- The right rear leg of a 165 g walking toy elephant: a crank carries it round, and a slot keeps it upright.
- Datum: the crankshaft's axis, 38.5 mm above the floor at touch-down. Distances outwards are from the toy's middle plane.
- The crank pin circles at 3 mm radius. It is 6 mm thick from 20.2 to 24.7 mm out, then 4.6 mm to 26.9 mm, where a screw with a 6.4 mm washer closes it.
- Upright slot over the shaft: 5.65 mm wide, in a wall from 18 to 19.5 mm out, ending 19 mm above the axis.
- A flange of 7 mm radius turns behind that wall, 15.8 to 17 mm out.
- The recess round the leg has its roof 20.5 mm above the axis.
- The foot should land and leave at nearly the same height, with its toe longer than its heel.
- Load: 90 N at the sole, along the body.
- 200,000 a year.

The leg is one ABS moulding, open on its inner side so that the core leaves freely, with a 1.3 mm wall.

The slot's end and the turning flange leave 12 mm of height. A 5.4 mm pin with 6 mm of stroke just fits, so it stands 13 mm above the crank pin. A 0.4 mm flat underneath adds clearance over the flange. The pin stands 5 mm out of the leg and ends 2.5 mm behind the wall, so pressing the foot inwards cannot free it.

At 90 N on the sole, 36.4 mm down, the pin carries 252 N at 1.75 mm from its root: about 30 MPa with its 2.6 mm bore. A triangle of 1 mm ribs ties it and the hub to the front and back walls.

The leg swings 13° each way. The toe reaches 18 mm and the heel 12 mm, so a level leg would leave the floor 1.4 mm lower than it lands. Setting it 4° toe-up about halves this.

The part in build123d (millimetres):

```python
"""Right rear leg, drawn with its sole level; in the toy it stands 4 degrees toe-up, with the guide pin straight over the crank pin.

The origin is the crank pin's axis at the leg's open inner side, 20.5 mm out from the toy's middle plane. x points forward, z up.
The "seam" is the plane of that open side, and "depth" is the distance outwards from it, along -y.
"""

import math
from functools import cache
from build123d import *

GUIDE = 13  # from the crank pin to the leg's guide pin
DRAFT = 2  # of the skin at the seam
RIB_DRAFT = 0.6  # of ribs, bosses and hidden walls
LEAN = math.tan(math.radians(DRAFT))
PAST = 1  # bosses and bores are drawn this far beyond the seam, so that they cut cleanly
FAR = 40  # a depth outside the skin
GROOVE, VEE_SPREAD = 0.3, 1.5  # depth of grooves; half width over depth of grooves and ridges
LEAD_IN = 0.3
RIB = 1.2
LEG_WALL, LEG_FULL, SOLE_R = 1.3, 2.3, 1.5
FRONT_LEG = [(16.7, -0.6, 2, 0.8), (16.1, -3.2, 4.5, 4), (14.2, -6.4, 7.6, 8.3), (10, -9.9, 10.9, 12.4), (3, -12, 12.4, 15), (-6, -11.7, 11.8, 15),
             (-14, -10.2, 10.6, 13.9), (-21, -9.9, 12.2, 13.9), (-27, -10.6, 16.4, 15.2), (-32, -11.3, 18.7, 16), (-38, -11.2, 18.6, 15.8)]
REAR_LEG = [(16.7, -2.3, 0.7, 0.8), (16.2, -5, 3.6, 4), (14.3, -8.2, 7, 8.3), (10.3, -11, 10.8, 12.5), (3, -12.6, 13.6, 15.3), (-6, -11.4, 14, 15),
            (-14, -10.1, 13, 13.8), (-21, -10.3, 13, 13.8), (-27, -11.2, 15.6, 14.7), (-32, -12, 18, 15.4), (-38, -11.8, 18.2, 15.2)]
LEGS = {"front": (FRONT_LEG, -36.9, 7), "rear": (REAR_LEG, -36.4, 4)}  # rows, sole, forward rake against the guide
TOENAILS, NAIL_ROWS = [(91, 137), (141, 215)], 1.85  # from and to, by the angle round the foot; their height, in rows
LEG_WELL_D = 7.4
LEG_SEAT = 6.1
LEG_FLOOR = 1.6  # under the screw's head
GUIDE_D, GUIDE_CORE, GUIDE_OUT, GUIDE_RIB = 5.4, 2.6, 5, 1.6  # the guide pin, its bore, how far it stands out of the leg, and its rib to the hub
GUIDE_FLAT = 0.4  # under the guide pin, where it passes over the crank disc's flange
BRACE_T, BRACE_L = 1, 25  # a triangle of ribs ties hub and guide pin to the leg's front and back wall: thickness, and its base through the hub
RUN = 0.25  # play of moulded pins that run
CRANK_PIN_D, CRANK_NECK_D = 6, 4.6  # the leg runs on the pin; the neck only carries the screw


def side_plane(depth):
    return Plane.XZ.offset(depth)


def grown(face, by):
    return Face(face.outer_wire().offset_2d(by, Kind.INTERSECTION))


def drafted(face, start, end, angle=RIB_DRAFT, plane=Plane.XZ):
    """An outline, true at the depth start, drawn to the depth end; it grows by the angle on the way, or shrinks if that is negative."""
    if angle > 0:
        face, start, end = grown(face, abs(end - start) * math.tan(math.radians(angle))), end, start
    face, way = plane.offset(start) * face, plane.z_dir * (end - start)
    return Solid.extrude_taper(face if face.normal_at().dot(way) > 0 else -face, way, abs(angle)) if angle else Solid.extrude(face, way)


def post(x, z, d, start, end, angle=RIB_DRAFT, plane=Plane.XZ):
    """A boss or core pin of diameter d at the depth start."""
    at = Plane(plane.from_local_coords((x, z, start)), x_dir=plane.x_dir, z_dir=plane.z_dir * math.copysign(1, end - start))
    long = abs(end - start)
    return Solid.make_cone(d / 2, d / 2 + long * math.tan(math.radians(angle)), long, at) if angle else Solid.make_cylinder(d / 2, long, at)


def pad(x0, x1, z0, z1, start, end, angle=RIB_DRAFT, plane=Plane.XZ):
    """A rib or pocket with four drafted sides."""
    return drafted(Pos((x0 + x1) / 2, (z0 + z1) / 2) * oblong(abs(x1 - x0), abs(z1 - z0)), start, end, angle, plane)


def mouth(x, z, d, at, way, plane=Plane.XZ):
    """The lead-in of a bore that opens at the depth at, toward way."""
    return post(x, z, d - 0.02, at - way * LEAD_IN, at + way * 0.02, 45, plane)


def outline(corners):
    """A polygon whose corners (x, y, radius) are rounded."""
    with BuildSketch() as sketch:
        Polygon(*[c[:2] for c in corners], align=None)
        for x, y, radius in corners:
            if radius:
                fillet(sketch.vertices().sort_by_distance((x, y, 0))[0], radius)
    return sketch.face()


def oblong(w, h, radius=0):
    return outline([(x * w / 2, y * h / 2, radius) for x, y in ((-1, -1), (1, -1), (1, 1), (-1, 1))])


def vee(points, normals, high, closed=False):
    """A V-shaped bar along points of a surface: a ridge of that height, or the cutter of a groove if it is negative."""
    path = Edge.make_spline(points, periodic=closed)
    sides = [path.tangent_at(path.param_at_point(p)).cross(n).normalized() * (2 * VEE_SPREAD * abs(high)) for p, n in zip(points, normals)]
    rails = [curve([p + n * up + s * out for p, n, s in zip(points, normals, sides)], closed) for up, out in ((high, 0), (-high, 1), (-high, -1))]
    faces = [Face.make_surface_from_curves(rails[k - 1], rails[k]) for k in range(3)]
    return Solid(Shell(faces + [Face(Wire.make_polygon([rail @ end for rail in rails])) for end in (() if closed else (0, 1))]))


def between(rows, s):
    """The row at place s of a smooth curve through the rows."""
    k = min(int(s), len(rows) - 2)
    b, c, t = rows[k], rows[k + 1], s - k
    a = rows[k - 1] if k else [2 * p - q for p, q in zip(b, c)]
    d = rows[k + 2] if k + 2 < len(rows) else [2 * q - p for p, q in zip(b, c)]
    return [q + t * (r - p) / 2 + t * t * (p - 2.5 * q + 2 * r - u / 2) + t ** 3 * (1.5 * (q - r) + (u - p) / 2) for p, q, r, u in zip(a, b, c, d)]


def glide(rows, steps):
    return [between(rows, k / steps) for k in range(steps * (len(rows) - 1) + 1)]


def curve(points, closed=False):
    return Edge.make_spline(points, periodic=closed, parameters=list(range(len(points) + closed)))


def arch(points):
    """A section through the points, shut by its chord."""
    return Wire([curve(points), Edge.make_line(points[-1], points[0])])


def on_row(row, angle, lift=0, full=2):
    """A point on a row's half oval, which bulges from the seam and leans in for draft."""
    a, b = Vector(row[0], 0, row[1]), Vector(row[2], 0, row[3])
    half, deep = (a - b).length / 2 + lift, row[4] + lift
    c, s = math.cos(math.radians(angle)), math.sin(math.radians(angle))
    size = (abs(c) ** full + abs(s) ** full) ** (-1 / full)
    return (a + b) / 2 + (a - b).normalized() * ((half - min(LEAN * deep, half / 4) * size * s) * size * c) - Vector(0, deep * size * s, 0)


def limb(rows, full=2, over=12):
    """A half round loft through rows; its sections run on over degrees past the seam."""
    return Solid.make_loft([arch([on_row(row, -over + (180 + 2 * over) * k / 14, 0, full) for k in range(15)]) for row in glide(rows, 2)])


def groove(rows, path, full=2):
    """The cutter of a groove in a limb, along places (row, angle)."""
    at = lambda s, angle, lift=0: on_row(between(rows, s), angle, lift, full)
    normals = [(at(s + 0.01, a) - at(s - 0.01, a)).cross(at(s, a + 1) - at(s, a - 1)).normalized() for s, a in path]
    return vee([at(*place) for place in path], [n * math.copysign(1, n.dot(at(*place, 1) - at(*place))) for n, place in zip(normals, path)], -GROOVE)


def hollow(rows, wall):
    """The rows of the room inside a limb."""
    inner = []
    for k, row in enumerate(rows):
        run = [q - p for p, q in zip(between(rows, max(k - 0.2, 0)), between(rows, min(k + 0.2, len(rows) - 1)))]
        a, b = Vector(row[:2]), Vector(row[2:4])
        turn = math.copysign(90, Vector(run[0] + run[2], run[1] + run[3]).cross(b - a).Z)
        a, b = a + Vector(run[:2]).normalized().rotate(Axis.Z, turn) * wall, b - Vector(run[2:4]).normalized().rotate(Axis.Z, turn) * wall
        ahead = math.hypot(run[0] + run[2], run[1] + run[3]) / 2
        inner.append((a.X, a.Y, b.X, b.Y, row[4] - wall * min(math.hypot(1, run[4] / ahead), 1.1) * (1 if abs(run[4]) < 0.8 * ahead else ahead / math.hypot(ahead, run[4]) + 0.15)))
    return inner


def leg_rows(kind):
    return [(heel, z, toe, z, deep) for z, heel, toe, deep in LEGS[kind][0]]


def sole_plane(z):
    return Plane((0, 0, z), x_dir=(1, 0, 0), z_dir=(0, math.sin(math.radians(1)), math.cos(math.radians(1))))


def guide_at(kind):
    rake = math.radians(LEGS[kind][2])
    return GUIDE * math.sin(rake), GUIDE * math.cos(rake)


@cache
def leg_skin(kind):
    rows, sole = leg_rows(kind), LEGS[kind][1]
    with BuildPart() as skin:
        add(limb(rows, LEG_FULL))
        split(bisect_by=sole_plane(sole))
        fillet(skin.faces().sort_by(Axis.Z)[0].edges().sort_by(SortBy.LENGTH)[-1], SOLE_R)
        split(bisect_by=Plane.XZ)
        for start, end in TOENAILS:
            turns = [math.pi * k / 12 for k in range(13)]
            path = [(len(rows) - 1 - NAIL_ROWS * math.sin(t) ** 0.85, (start + end) / 2 - (end - start) / 2 * math.cos(t)) for t in turns]
            add(groove(rows, [place for place in path if place[1] < 192], LEG_FULL), mode=Mode.SUBTRACT)
        add(post(0, 0, LEG_WELL_D, LEG_SEAT, FAR, 1), mode=Mode.SUBTRACT)
    return skin.part


@cache
def leg_room(kind):
    sole, guide = LEGS[kind][1], guide_at(kind)
    with BuildPart() as room:
        add(limb(hollow(leg_rows(kind), LEG_WALL), LEG_FULL))
        split(bisect_by=sole_plane(sole + LEG_WALL))
        split(bisect_by=side_plane(-0.05))
        add(post(0, 0, LEG_WELL_D + 2 * LEG_WALL - 0.2, LEG_SEAT - LEG_FLOOR, 20, 1), mode=Mode.SUBTRACT)
        add(post(0, 0, CRANK_PIN_D + RUN + 2 * LEG_WALL + 0.2, -PAST, LEG_SEAT), mode=Mode.SUBTRACT)
        add(post(*guide, GUIDE_D + 0.8, -PAST, 20), mode=Mode.SUBTRACT)
        add(drafted(Rot(0, 0, -LEGS[kind][2]) * Pos(0, 11) * oblong(GUIDE_RIB, 16), 0.3, 20, 0.5), mode=Mode.SUBTRACT)
        add(pad(-RIB / 2, RIB / 2, sole, -3, 9, 20, 0.5), mode=Mode.SUBTRACT)
        brace = outline([(-BRACE_L / 2, 0, 0), (BRACE_L / 2, 0, 0), (*guide, 0)])
        add(drafted(grown(brace, BRACE_T / 2), 0.3, 20, 0.5) - drafted(grown(brace, -BRACE_T / 2), 0.3, 20, -0.5), mode=Mode.SUBTRACT)
        add([post(0, 0, CRANK_PIN_D + RUN - 0.1, LEG_SEAT - LEG_FLOOR, -PAST, 0.5), mouth(0, 0, CRANK_PIN_D + RUN, 0, -1)])
        add(post(0, 0, CRANK_NECK_D + 2 * RUN, LEG_SEAT + 0.5, 0, 0))
    return room.part


def guide_pin(kind):
    """It widens at its root, has a lead-in, and reaches so far through its slot that it stays in it when the foot is pressed inward."""
    at, root = guide_at(kind), -0.35
    flat = Rot(0, 0, -LEGS[kind][2]) * Pos(0, GUIDE - GUIDE_D / 2) * oblong(GUIDE_D, 2 * GUIDE_FLAT)
    with BuildPart() as pin:
        add(post(*at, GUIDE_D, root, -GUIDE_OUT, -0.5))
        chamfer(pin.faces().sort_by(Axis.Y)[-1].edges(), LEAD_IN)
        add(drafted(flat, root, -GUIDE_OUT, 0.5), mode=Mode.SUBTRACT)
        add(post(*at, GUIDE_D, root, 0, 45))
    return pin.part


def guide_core(kind):
    return post(*guide_at(kind), GUIDE_CORE, -GUIDE_OUT, 6, -1)


@cache
def leg(kind):
    with BuildPart() as part:
        add(leg_skin(kind))
        add(leg_room(kind), mode=Mode.SUBTRACT)
        add(guide_pin(kind))
        add(guide_core(kind), mode=Mode.SUBTRACT)
    return part.part


result = leg('rear')
```
